- Needed: a blank that closes the card opening in the front of a mains power unit until a network card is fitted.
- Datum: centre of the opening, seen from the front; x right, y up, in mm.
- The opening is 60 × 20 in a flat steel wall.
- Two M3 threads in the wall, at -37.2/-9.3 and 37.2/9.3, also serve the card's faceplate. Toothed washers 6 across go under the screw heads.
- Two other screw heads, 5.6 across, stand on the wall at ±35.8/-3.1 and must stay clear.
- Neighbours on the wall: an outlet ends at x -47.2 and a display film begins at x 44.4. The case ends at y 16.3.
- It is touchable metal, so it must be earthed through its fixing, and a finger must not push it in.
- Removed with a screwdriver. 5,000 a year.

The two screw heads at ±35.8 rule out a plain rectangle as wide as the fixing screws. The main plate is therefore 64.4 × 25 mm, which passes those heads by 0.8 mm and laps the opening by 2.2 mm at the sides and 2.5 mm above and below.

Two ears, 6.4 mm high, reach out to 82 mm overall: one at the lower left, one at the upper right, where the threads are. The left ear passes under its neighbouring head with only 0.2 mm to spare, so the 3.2 mm holes must be true to the outline. Piercing and blanking in one compound die gives that.

One millimetre of DC01 steel is stiff enough for a plate that rests on the wall all round. Corners are rounded to 1 mm for the die and for fingers. After tumbling it is powder coated, and the toothed washers bite through to bare metal to earth it.

CAD program (FreeCAD, mm):

```python
"""Slot cover."""

import FreeCAD as App
import Part
from FreeCAD import Vector

SHEET = 1
CORNER = 1
PLATE_W, PLATE_H, PLATE_OVER_EARS, PLATE_EAR = 64.4, 25, 82, 6.4
PLATE_SCREWS = [(s * 37.2, s * (PLATE_H - PLATE_EAR) / 2) for s in (-1, 1)]
BOARD_HOLE = 3.2

# Half of the outline, from the lower left ear to the upper right one
half = [
    (-PLATE_OVER_EARS / 2, -PLATE_H / 2),
    (PLATE_W / 2, -PLATE_H / 2),
    (PLATE_W / 2, PLATE_H / 2 - PLATE_EAR),
    (PLATE_OVER_EARS / 2, PLATE_H / 2 - PLATE_EAR),
]
outline = half + [(-x, -y) for x, y in half]

wire = Part.makePolygon([Vector(x, y, 0) for x, y in outline + outline[:1]])
plate = Part.Face(wire).extrude(Vector(0, 0, SHEET))
corners = [e for e in plate.Edges if e.BoundBox.ZLength > SHEET / 2]
plate = plate.makeFillet(CORNER, corners)
for x, y in PLATE_SCREWS:
    plate = plate.cut(Part.makeCylinder(BOARD_HOLE / 2, SHEET + 2, Vector(x, y, -1)))

result = plate
Part.show(result)
```
